A paper pile turner blows air between sheets through long slots in a 3 mm steel wall. Left open, the slots would let the pressure collapse. This part goes behind one pair of slots and meters the air.

- The two slots are in line, each 360 mm long and 12 mm wide. From the middle of the air chamber they are centred at −195 and +190 mm.
- The chamber is 790 mm long. The part lies inside it, flat on the wall's rear face.
- Chamber pressure is 0.2 bar. Each part should pass about 35 m³/h, evenly along both slots.
- No air may leak past it into the slots, and the wall is shaken in use.
- 80 a year.

Metering means many small holes of known area. At 0.2 bar, air leaves at about 180 m/s. With a discharge factor of 0.6, 35 m³/h needs roughly 90 mm² of hole. A 2 mm hole has 3.14 mm², so 28 holes do it: 14 behind each slot at 25 mm pitch. A row then spans 325 mm of the 360 mm slot.

I laser cut the strip from 1.5 mm DC01. That is thick enough to weld to the wall and thin enough for clean 2 mm holes, all made in the same cut as the outline.

The strip is 30 mm wide, which leaves 9 mm on each side of the slot for sealing and welding. At 780 mm it stops 5 mm short of each chamber end. The two hole groups are centred on the slots at −195 and +190 mm, so the strip has a right way round. Its corners have a 3 mm radius.

CAD program (build123d, mm):

```python
"""Short nozzle strip."""

import math
from build123d import *

SLOT_LENGTH = 360
SLOT_Z = (-725, -340, 340, 725)
NOZZLE_D, NOZZLE_PITCH, NOZZLE_STRIP = 2, (50, 25), (30, 1.5)  # hole; pitch on a longer strip and on this one; the strip's width and thickness
SIDE_BOX = (790, 280)
SIDE_BOX_Z = 535


def outline(*points):
    """A face through the corners (x, y), or (x, y, radius) where a corner is rounded."""
    spots, ends, edges = [Vector(p[0], p[1]) for p in points], [], []
    for k, (here, point) in enumerate(zip(spots, points)):
        back, ahead = (spots[k - 1] - here).normalized(), (spots[(k + 1) % len(spots)] - here).normalized()
        r, half = point[2] if len(point) > 2 else 0, math.radians(back.get_angle(ahead)) / 2
        ends.append((here + back * (r / math.tan(half)), here + (back + ahead).normalized() * (r / math.sin(half) - r) if r else None, here + ahead * (r / math.tan(half))))
    for k, (first, crown, last) in enumerate(ends):
        if (first - ends[k - 1][2]).length > 1e-6:
            edges.append(Edge.make_line(ends[k - 1][2], first))
        if crown:
            edges.append(Edge.make_three_point_arc(first, crown, last))
    face = Face(Wire(edges))
    return face if face.normal_at().Z > 0 else -face


def oblong(x0, x1, y0, y1, r=0):
    return outline((x0, y0, r), (x1, y0, r), (x1, y1, r), (x0, y1, r))


def panel(a, b, r=0):
    return oblong(-a / 2, a / 2, -b / 2, b / 2, r)


def bores(d, *spots):
    """Holes right through, along z."""
    with Locations(*spots):
        Cylinder(d / 2, 400, mode=Mode.SUBTRACT)


def nozzle_strip(length, pitch=None, *slots):
    """A row of nozzles behind each slot (middle, length)."""
    with BuildPart() as part:
        extrude(panel(length - 10, NOZZLE_STRIP[0], 3), NOZZLE_STRIP[1])
        for middle, count in ((z, round(size / pitch)) for z, size in slots):
            bores(NOZZLE_D, *((middle + (k - (count - 1) / 2) * pitch, 0) for k in range(count)))
    return part.part


result = nozzle_strip(SIDE_BOX[0], NOZZLE_PITCH[1], *((z - SIDE_BOX_Z, SLOT_LENGTH) for z in SLOT_Z if z > 0))
```
